Needed: the outer half of a swinging gearbox that drives the right wheel of a floor robot. It closes the gears in and steadies the outer ends of their shafts.

Positions are (rearward, up) from the axle, heights outboard from the gearbox's inner face, in mm.

- Inner half: rim at 9.8, with a lip 1 high set 1 inside the outline. Its outline is a belt round (−21, 0) and (−27.0, 14.3), radius 14.9, and (−41, 18), radius 13.4, joined to a circle of radius 21 round the axle. Screw bosses at (−29.3, −13.6), (18.6, 13) and (−50, 6).
- Pins, 2 across: (−27.0, 14.3), ending at 12.8; (−21, 0), ending at 15.1. The gears on them end at 9.1 and 13.6.
- The axle's gear: top at 13.5, then a journal 7 across to 15.3. Load there up to 27 N at 75 rpm.
- Pivot pin: 3 across, through (−42, −5); a chassis lug round it starts at 15.65.
- Wheel housing: nothing beyond 17.6.
- Hair and wet grit outside.
- 100,000 a year.

Three shaft ends must find their seats at once when this ABS moulding goes on, so each seat has a chamfered mouth. The first pin's seat stands on a boss that reaches down to height 9.3. The second pin ends inside the roof, so a small boss outside leaves 1.2 mm over its hole.

The axle's journal runs in a blind 7.15 mm bore, closed by 1.1 mm of plastic, so no hair can wind in. That leaves 1.2 mm of full bearing length: 27 / (7 x 1.2) = 3.2 MPa at the peak. At 0.03 m/s I accept this for plain ABS, but wear has to be tested.

The rim laps over the inner half's lip with 0.05 mm of play, which locates the halves and makes a small labyrinth. The roof is 1.8 mm over the arm and 2.8 mm over the barrel. The three screw heads sink beside the walls, so nothing catches as the arm swings.

The model, in CadQuery:

```python
"""Right gear cover. From the axle, x runs rearward and y up; z is 0 at the gearbox's inner face.

The left cover is built first, with its heights along +z, then mirrored: the right one's heights run along -z.
"""

import math
import cadquery as cq

WALL = 2
THIN = 1.8
DRAFT = 0.6
PLAY = 0.2  # between moulded pieces that move or drop in
SMALL_SCREW = (2.2, 6.5, 4.2, 1.8)
SMALL_CLEAR = 2.4
CASE_SEAM = 9.8
CASE_ARM_TOP = 15.6
CASE_TOP = 16.6
BARREL_R = 21
CASE_ROOF = CASE_ARM_TOP - THIN
CASE_EARS = [(-29.3, -13.6), (18.6, 13), (-50, 6)]
WHEEL_STAGES = [(10, 48, 0.5), (14, 48, 0.5), (14, 56, 0.6)]  # pinion, wheel, module
WHEEL_LAYERS = [(2.3, 5.3), (5.9, 8.9), (9.5, 13.5)]
WHEEL_MOTOR_AT = (-41, 18)
PIVOT_AT = (-42, -5)
PIVOT_D = 3
PIVOT_BOSS = 3.4
SHIFT = 0.35
PIN_D = 2
PIN_L = 12
PIN_FLOOR = 0.8
SEAT = 0.04
RUN = 0.14


def polar(r, angle, about=(0, 0)):
    return about[0] + r * math.cos(math.radians(angle)), about[1] + r * math.sin(math.radians(angle))


def bearing(a, b):
    return math.degrees(math.atan2(b[1] - a[1], b[0] - a[0]))


def centres(stage):
    return (stage[0] + stage[1]) * stage[2] / 2


def elbow(a, b, from_a, from_b):
    """The point at those distances from a and b, to the right of the line from a to b."""
    d = math.dist(a, b)
    return polar(from_a, bearing(a, b) - math.degrees(math.acos((from_a**2 + d**2 - from_b**2) / (2 * from_a * d))), a)


SECOND_AT = (-centres(WHEEL_STAGES[2]), 0)
FIRST_AT = elbow(SECOND_AT, WHEEL_MOTOR_AT, centres(WHEEL_STAGES[1]), centres(WHEEL_STAGES[0]))
EAR_D = 5.2
SECOND_PIN_TOP = CASE_ROOF + 1.3


def belt(*circles, grow=0):
    """The outline drawn taut round circles (centre, radius), given anticlockwise, at the case's seam."""
    circles = [(c, r + grow) for c, r in circles]
    runs = list(zip(circles, circles[1:] + circles[:1]))
    normals = [bearing(a, b) - math.degrees(math.acos((ra - rb) / math.dist(a, b))) for (a, ra), (b, rb) in runs]
    (a, ra), _ = runs[0]
    sketch = cq.Workplane("XY", origin=(0, 0, CASE_SEAM)).moveTo(*polar(ra, normals[-1], a))
    for k, ((a, ra), (b, rb)) in enumerate(runs):
        sweep = (normals[k] - normals[k - 1]) % 360
        sketch = sketch.threePointArc(polar(ra, normals[k - 1] + sweep / 2, a), polar(ra, normals[k], a))
        if k < len(runs) - 1:
            sketch = sketch.lineTo(*polar(rb, normals[k], b))
    return sketch.close()


def pegs(places, d, z0, z1, draft=0):
    """Round posts of diameter d at z0 that narrow toward z1."""
    high = abs(z1 - z0)
    if draft:
        tip = d / 2 - high * math.tan(math.radians(draft))
        peg = cq.Solid.makeCone(d / 2, tip, high)
    else:
        peg = cq.Solid.makeCylinder(d / 2, high)
    planes = [cq.Plane(origin=(x, y, z0), xDir=(0.6, 0.8, 0), normal=(0, 0, z1 - z0)) for x, y in places]
    return cq.Workplane().newObject([peg.moved(cq.Location(p)) for p in planes])


def lead_ins(places, d, z, way, size=0.3):
    """Cutters that chamfer the mouths of holes that run from z along way."""
    return pegs(places, d + 2 * size, z, z + way * (size + 0.1), 45)


def tip_radius(teeth, module, shift):
    return module * (teeth / 2 + shift + (0.9 if shift > 0 else 1))


def arm_outline(grow=0):
    """The gear case round motor and cluster gears; it runs into the barrel round the axle."""
    r = tip_radius(*WHEEL_STAGES[0][1:], -SHIFT) + 2.6
    return belt((SECOND_AT, r), (FIRST_AT, r), (WHEEL_MOTOR_AT, 13.4), grow=grow)


def pivot_web():
    return belt((PIVOT_AT, PIVOT_BOSS), (polar(4.5, 48, PIVOT_AT), 3))


def make_left_gear_cover():
    barrel = (
        cq.Workplane("XZ")
        .polyline([(0, CASE_SEAM), (BARREL_R, CASE_SEAM), (BARREL_R - 0.15, CASE_TOP), (0, CASE_TOP)])
        .close()
        .revolve(360, (0, 0, 0), (0, 1, 0))
        .faces(">Z")
        .edges()
        .fillet(1)
    )
    cover = (
        arm_outline()
        .extrude(CASE_ARM_TOP - CASE_SEAM, taper=1)
        .union(barrel)
        .union(pegs(CASE_EARS, EAR_D, CASE_SEAM, CASE_SEAM + 1.6))
        .cut(pegs(CASE_EARS, SMALL_SCREW[2] + 0.4, CASE_TOP + 1, CASE_SEAM + 1.6, DRAFT))
        .union(pivot_web().extrude(CASE_ARM_TOP - CASE_SEAM, taper=DRAFT))
        .cut(arm_outline(-WALL).extrude(CASE_ROOF - CASE_SEAM, taper=1))
        .cut(pegs([(0, 0)], 2 * (BARREL_R - WALL), CASE_SEAM, CASE_ROOF, 1))
        .cut(arm_outline(-0.95).extrude(1.1))
        .cut(pegs([(0, 0)], 2 * (BARREL_R - 0.95), CASE_SEAM, CASE_SEAM + 1.1))
    )
    # Seats for the pins and the axle gear
    return (
        cover.union(pegs([FIRST_AT], 5, CASE_ROOF, WHEEL_LAYERS[1][1] + 2 * PLAY, DRAFT))
        .cut(pegs([FIRST_AT], PIN_D + SEAT, CASE_SEAM - 1, PIN_FLOOR + PIN_L + PLAY))
        .cut(lead_ins([FIRST_AT], PIN_D + SEAT, WHEEL_LAYERS[1][1] + 2 * PLAY, 1, 0.5))
        .union(pegs([SECOND_AT], 5, CASE_ARM_TOP - 0.5, CASE_TOP - 0.1))
        .cut(pegs([SECOND_AT], PIN_D + SEAT, CASE_SEAM, SECOND_PIN_TOP + PLAY))
        .cut(lead_ins([SECOND_AT], PIN_D + SEAT, CASE_ROOF, 1))
        .cut(pegs([(0, 0)], 7.15, CASE_SEAM, CASE_ROOF + 1.7))
        .cut(lead_ins([(0, 0)], 7.15, CASE_ROOF, 1))
        .cut(pegs([PIVOT_AT], PIVOT_D + RUN, CASE_SEAM, CASE_TOP))
        .cut(lead_ins([PIVOT_AT], PIVOT_D + RUN, CASE_ARM_TOP, -1, 0.5))
        .cut(pegs(CASE_EARS, SMALL_CLEAR, CASE_SEAM, CASE_SEAM + 2))
    )


result = make_left_gear_cover().mirror("XY")
```
